This part carries one end of a cylindrical electronics housing, 114 mm across, in an underwater vehicle. The housing wears a rubber sleeve 2 mm thick, to be squeezed to 1.7.

Datum: the tops of two 20 mm square posts, inner faces 220 apart. The housing's axis lies 78 mm above, midway between them. Strap plates on the posts' front faces offer M5 screws 120 mm either side of centre, 10 up. An upper clamp closes the ring with M4 screws at 78 mm either side.

The front one also carries a camera bracket (two M5, 58 mm to port, 23 and 37 below datum) and an M10 stop switch, 57 to starboard and 4 up. A 4.5 mm cable passes 35 mm out on each side, 15 up. Allow 69 N in any direction. Ten a year; make both alike.

Everything here lies in one plane, so a flat plate does it. I choose 12 mm acetal: it does not corrode, it cannot scratch the housing's anodising, and it takes threads. A laser cuts the outline, and a jig locates the drilled and tapped holes.

The seat has a radius of 57 + 1.7 = 58.7 mm. The plate ends 0.5 mm below the housing's axis, so the clamp can close before it touches. Shoulders rest on the post tops and carry the weight directly; the M5 screws take upward and lengthwise loads. Between the posts the plate is 219 mm wide, which leaves 0.5 mm a side.

With so little load I cut away an 82 mm hole and two triangular windows. Cables get 14 mm holes. Between these and the seat, at the narrowest, 6.4 mm of material remains. Both plates have the switch and camera holes, so there is one part to stock.

CAD program (CadQuery, mm):

```python
"""Cradle."""

import cadquery as cq

RAIL = 20
HALF = RAIL / 2
TRACK, DECK_Z = 120, 150
SIDE_X = TRACK + HALF
INNER_X = TRACK - HALF
DECK_TOP = DECK_Z + HALF
POST_L = 70
POST_TOP = DECK_TOP + POST_L
TOP_RAIL_Z = POST_TOP - HALF
PITCH = 20
STRAP_Z = TOP_RAIL_Z
MAIN = dict(od=114, seat=107.4, bore=90, pcd=107, face_ring=94, length=396, y=85, z=308, locks=(75, 195, 315))
CRADLE_T, LINER_T, LINER_SQUEEZE, CLAMP_GAP = 12, 2, 0.3, 1
CLAMP_THREAD = 11
CRADLE_X = INNER_X - 0.5
MAIN_EAR = 90
MAIN_BOLT_X = 78
CRADLE_SIDE = [(MAIN_EAR, 297), (73, 290), (73, 274), (INNER_X, 252), (SIDE_X, 252), (SIDE_X, POST_TOP), (CRADLE_X, POST_TOP), (CRADLE_X, 225), (68, 200), (68, 186), (20, 151)]
CRADLE_WINDOW = [(106, 239), (71, 260), (71, 217)]
LIGHTENING_Z, LIGHTENING_D = 201, 82
STOP_AT, STOP_HOLE, CABLE_WAY_AT, CABLE_WAY_D = (-57, 234), 10.5, (35, 245), 14
LAMP_Z = 31
SURVEY_X, SURVEY_Z = 58, 124  # place of the survey camera, which hangs from its bracket on the front cradle
LAMP_BOLT_ZS = (100, 114)
SIDES = (-1, 1)


def seat_radius(housing):
    return housing["od"] / 2 + LINER_T - LINER_SQUEEZE


CRADLE_TOP = MAIN["z"] - CLAMP_GAP / 2
SURVEY_BOLTS = [(SURVEY_X, SURVEY_Z + z - LAMP_Z) for z in LAMP_BOLT_ZS]


def cradle_profile():
    """Drawn as it stands: x to port, y the height above the vehicle's feet; the post tops, the brief's datum, lie at y = 230."""
    side = [*CRADLE_SIDE[::-1], (MAIN_EAR, CRADLE_TOP)]
    return cq.Workplane("XY").polyline([*side, *((-x, z) for x, z in side[::-1])]).close()


window = cq.Workplane("XY").polyline(CRADLE_WINDOW).close().extrude(CRADLE_T).edges("|Z").fillet(2)

clamp_bores = (
    cq.Workplane("XZ", origin=(0, CRADLE_TOP, CRADLE_T / 2))
    .pushPoints([(s * MAIN_BOLT_X, 0) for s in SIDES])
    .circle(4 / 2)
    .extrude(2 * CLAMP_THREAD)
)

cradle = (
    cradle_profile()
    .extrude(CRADLE_T)
    .pushPoints([(0, MAIN["z"])])
    .circle(seat_radius(MAIN))
    .cutThruAll()
    .pushPoints([(0, LIGHTENING_Z)])
    .circle(LIGHTENING_D / 2)
    .cutThruAll()
    .cut(window)
    .cut(window.mirror("YZ"))
    .pushPoints([(s * CABLE_WAY_AT[0], CABLE_WAY_AT[1]) for s in SIDES])
    .circle(CABLE_WAY_D / 2)
    .cutThruAll()
    .pushPoints([STOP_AT])
    .circle(STOP_HOLE / 2)
    .cutThruAll()
    .pushPoints([(s * TRACK, STRAP_Z + PITCH) for s in SIDES] + SURVEY_BOLTS)
    .circle(5 / 2)
    .cutThruAll()
    .cut(clamp_bores)
)

result = cradle
```
